When a pipette has delivered its volume, the thumb should feel a step, then push 3.5 mm further to blow out the last drop. A sprung sleeve makes that step. Heights count from the underside of the brass nut that carries it.

- **Nut:** a 7.2 mm bore from 0 to 4.6 mm, then a 10.8 mm cup up to 10.3 mm.
- **Spring:** 8.7 mm inside and 10.5 mm outside. It stands on the cup's floor and must be held at 10.7 mm, where it gives 11 N.
- **Plunger:** a 6 mm disc lands on the sleeve at 16.8 mm. A 4 mm shaft under it runs through the sleeve.
- **Retaining clip:** DIN 6799 size 6, 0.7 mm thick, under the nut.
- **Room:** a 12.8 mm bore round the top, and a wall 6.4 mm below the nut.

The thumb can force 60 N through it at the end of travel. It runs several hundred strokes a day and is steamed at 121 °C. Annual quantity: 5,000.

The sleeve is caged on the nut with its spring already compressed, so the force jumps by 11 N as soon as the plunger lands.

PEI is stiff and keeps its length in steam, which matters because the sleeve's top marks the end of delivery. Its mould is split along the axis, with a slide for the bore.

- **Flange, 11.4 mm:** it covers the spring and clears the bore round it by 0.7 mm. Its underside is at 15.3 mm, 10.7 mm above the cup's floor.
- **Body, 8.4 mm:** it guides the spring from inside. Its shoulder is at 8.1 mm, so it lands on the cup's floor after 3.5 mm. The contact is 14.7 mm², and 60 N makes 4 MPa.
- **Tail, 7 mm:** it slides in the nut with 0.1 mm a side. A groove takes the clip. Fully pressed, the tail ends 1 mm above the wall below.
- **Bore, 4.3 mm:** it clears the shaft and widens to 4.7 mm at the top, to release the slide.

CAD program (FreeCAD, mm):

```python
"""Blowout sleeve."""

import FreeCAD as App
import Part
from FreeCAD import Vector

WALL = 1.5
LEAD = 0.8
LEAST_STROKE = 2 * LEAD
BLOWOUT = 3.5
OVERRUN = 0.5
BAY_H = 43.3
THREAD_L = 22.9
NUT_NOSE_L = 4.7
STOP_T = 1.2
SCREW_H = BAY_H + NUT_NOSE_L + OVERRUN * LEAD
STOP_H = SCREW_H - THREAD_L
CAL_H = 5.9
CAL_FLOOR = 4.6
SLEEVE_BORE, SLEEVE_TAIL_D, SLEEVE_TAIL_L, SLEEVE_D, SLEEVE_FLANGE_D = 4.3, 7, 1.9, 8.4, 11.4
SLEEVE_L = STOP_H - STOP_T - LEAST_STROKE - CAL_H
SLEEVE_CLIP = (6, 12, 0.7)


def revolved(*points):
    """A solid about Z from its half section (radius, height)."""
    outline = [Vector(x, 0, z) for x, z in points]
    face = Part.Face(Part.makePolygon(outline + outline[:1]))
    return face.revolve(Vector(0, 0, 0), Vector(0, 0, 1), 360)


r, tail, seat, (groove_d, _, clip_t) = SLEEVE_BORE / 2, SLEEVE_TAIL_D / 2, SLEEVE_L - WALL, SLEEVE_CLIP

result = revolved((r, -SLEEVE_TAIL_L), (tail, -SLEEVE_TAIL_L), (tail, -clip_t), (groove_d / 2, -clip_t), (groove_d / 2, 0.15), (tail, 0.15),
                (tail, CAL_FLOOR + BLOWOUT), (SLEEVE_D / 2, CAL_FLOOR + BLOWOUT), (SLEEVE_D / 2, seat), (SLEEVE_FLANGE_D / 2, seat),
                (SLEEVE_FLANGE_D / 2, SLEEVE_L), (r + 0.2, SLEEVE_L))
Part.show(result)
```
